Where a conduit ends at a gland in a robot's housing, the wires inside it keep moving as the arm bends. They must be tied down just behind the gland, or they will pull at their plugs.

- Gland thread: M50 × 1.5. Between the flange and the locknut 2.2 mm of it are free.
- Locknut: hexagon, 58 mm across flats, 67 mm across corners, 8 mm high. It is screwed on at the bench, with the gland, the flange and this part; once they are in the housing, no spanner reaches it.
- The gland's thread, the nut and this part go through a 72 mm opening together.
- The wires form a bundle 16 mm across that leaves near the gland's axis.
- A cable tie must hold them against push and pull, up to 50 N in any direction, within 50 mm of the flange.
- Two for each robot, 2,000 a year.

The free thread allows a sheet of up to 2.2 mm, so I clamp a ring of 1.9 mm mild steel under the locknut. It is cut by laser, bent once and zinc-plated. The ring is 60 mm across with a 50.4 mm hole.

A tongue 18 mm wide bends up beside the nut. Its outermost corner is 35.5 mm from the axis, so it passes the 36 mm radius of the opening. The nut's flat clears the tongue but its corners don't, so the nut can't turn without the bracket. The ring is round, though, and nothing keys it to the flange: both can turn together, so the tongue alone doesn't hold the nut while the gland is tightened. The gland must be tightened on the bench, with a spanner on two of the nut's free flats, before the parts go through the opening.

The bend is 115°, so the tongue leans in. Where the tie sits, 36 mm behind the flange, it is about 17 mm from the axis; an upright one would be 32 mm away. The tie lies in a 12 mm gap between two heads, 28 mm wide, which hold it both ways. At 50 N the bend sees about 175 MPa, which S235 bears.

CAD program (OpenSCAD, mm):

```openscad
// Gland bracket. A ring under a gland's locknut. Its tongue leans in toward the wires, which are tied to it where they leave the conduit.

$fn = 192;

THIN = 1.9;
GLAND_THREAD = 50;
TIE_TONGUE = 14;

BEND_K = 0.38;
GLAND_TONGUE = [30.5, 115, 48];  // where its bend starts, its angle, its length
BEND = PI / 2 * THIN * (1 + BEND_K);

function allowance(degrees) = BEND * degrees / 90;

start = GLAND_TONGUE[0];
degrees = GLAND_TONGUE[1];
length = GLAND_TONGUE[2];
end = start + allowance(degrees);
width = TIE_TONGUE + 4;
eps = 0.01;

module gland_bracket_blank() {
    tip = end + length;
    difference() {
        union() {
            offset(r = -2) offset(delta = 2)
                offset(r = 2) offset(delta = -2)
                    union() {
                        translate([0, -width / 2])
                            square([tip, width]);
                        // the tie lies between two heads, so that it takes push and pull
                        for (x = [tip - 3.5, tip - 22.5])
                            translate([x, 0])
                                square([7, TIE_TONGUE + 14], center = true);
                    }
            circle(start - 0.5);
        }
        circle(d = GLAND_THREAD + 0.4);
    }
}

// The part of the blank between two places along x.
module blank_between(from, to) {
    intersection() {
        gland_bracket_blank();
        translate([from, -50])
            square([to - from, 100]);
    }
}

// Where the flat lies beyond a bend that begins at x = start.
module flange_of(start, degrees) {
    translate([start, 0, 2 * THIN])
        rotate([0, -degrees, 0])
            translate([0, 0, -2 * THIN])
                children();
}

module bend() {
    translate([start, 0, 2 * THIN])
        rotate([90, 0, 0])
            rotate([0, 0, -90])
                rotate_extrude(angle = degrees)
                    translate([THIN, -width / 2])
                        square([THIN, width]);
}

union() {
    linear_extrude(THIN)
        blank_between(-50, start + eps);
    flange_of(start, degrees)
        translate([-end, 0, 0])
            linear_extrude(THIN)
                blank_between(end - eps, end + length + 1);
    bend();
}
```
